- Keeps a drone's folding arm straight while it stands; a thumb releases it, and it snaps shut by itself.
- Datum: the latch's pivot, a level 4 mm dowel in the outer half of the joint. X points outward.
- Catch: a 4 mm dowel in the inner half, at X -15 mm and the pivot's height.
- The latch lies in 12.2 mm slots. The outer half's slot has its floor 6.5 mm below the pivot.
- Spring: 6 mm outside, foot at X 15 mm, 9 mm below the pivot, working length 19 mm.
- Hinge pin of the arm: 66 mm below the pivot.
- Load: 38 N m, from the arm's weight and a 30 N pull by hand at the tip of its propeller. Thrust in flight unloads the latch.
- Travel: about 20°, with a stop each way.
- Used daily, wet, often with gloves; 1,200 a year.

The arm pulls on the hook with 38 / 0.066 = 580 N. The hook's face stands square to the line between the two dowels, so that pull passes through the pivot and can't open the latch. The face clears the dowel by 0.25 mm so that the latch always drops home; this lets an arm at rest droop about 0.2°.

At 20° the hook's tip is 3.1 mm above the pivot's level, 1.1 mm clear of the dowel. A sloped nose lets the dowel lift the hook as the arm closes. The shut stop is the hook arm resting on the dowel; the open stop is a sloped face that meets the slot's floor.

The thumb pad reaches 28 mm out, and a 7 mm pocket under it keeps the spring in place. The body is 11.8 mm wide, 0.2 mm free each side. Its outline is milled from a block of 7075-T6, then the other face and the pocket. Stress is low.

The part in FreeCAD (millimetres):

```python
"""Latch. A rocker about the origin: hook and ramp on one side, thumb pad on the other, a stop each way underneath."""

import math
import FreeCAD as App
import Part
from FreeCAD import Vector

FORK_W = 12.2
FORK_PLAY = 0.2
FORK_ROOT = 24.5
CATCH_X = -7
LATCH_X = 8
LATCH_Z = 31
DOWEL_D = 4
LATCH_ANGLE, LATCH_BORE, LATCH_PLAY = 20, 4.1, 0.25
SPRING_X = 23
SPRING_SEAT_D = 7
SPRING_HEAD = 41


def sin(degrees):
    return math.sin(math.radians(degrees))


def cos(degrees):
    return math.cos(math.radians(degrees))


def outline(points, y):
    """A closed outline; a third number rounds that corner."""
    corners = [Vector(p[0], y, p[1]) for p in points]
    arcs, ends = [], []
    for i, p in enumerate(points):
        corner = corners[i]
        if len(p) > 2:
            a = (corners[i - 1] - corner).normalize()
            b = (corners[(i + 1) % len(corners)] - corner).normalize()
            half = a.getAngle(b) / 2
            setback = p[2] / math.tan(half)
            start, end = corner + a * setback, corner + b * setback
            middle = corner + (a + b).normalize() * (p[2] / math.sin(half) - p[2])
            arcs.append(Part.Arc(start, middle, end).toShape())
            ends.append((start, end))
        else:
            arcs.append(None)
            ends.append((corner, corner))
    edges = []
    for i, arc in enumerate(arcs):
        if arc:
            edges.append(arc)
        edges.append(Part.LineSegment(ends[i][1], ends[(i + 1) % len(ends)][0]).toShape())
    return Part.Face(Part.Wire(edges))


def prism(points, length):
    """Extrudes an outline along Y, half to each side."""
    return outline(points, -length / 2).extrude(Vector(0, length, 0))


hook, floor = CATCH_X - LATCH_X - DOWEL_D / 2 - LATCH_PLAY, FORK_ROOT - LATCH_Z
stop = (floor + 9 * sin(LATCH_ANGLE)) / cos(LATCH_ANGLE)
latch = prism([(-7.5, floor + 0.2), (-1, floor + 0.2), (9, stop), (10, 7, 1.6), (27, 7, 1), (28, 14, 2), (12, 11.5, 8), (-16, 11.5, 5), (-25, 5, 1),
               (hook - 1.5, -3), (hook, -3), (hook, DOWEL_D / 2, 1.6), (-9, DOWEL_D / 2, 1.6)], FORK_W - 2 * FORK_PLAY)
latch = latch.cut(Part.makeCylinder(LATCH_BORE / 2, FORK_W, Vector(0, FORK_W / 2, 0), Vector(0, -1, 0)))
latch = latch.cut(Part.makeCylinder(SPRING_SEAT_D / 2, SPRING_HEAD - LATCH_Z, Vector(SPRING_X - LATCH_X, 0, 0)))

result = latch
Part.show(result)
```
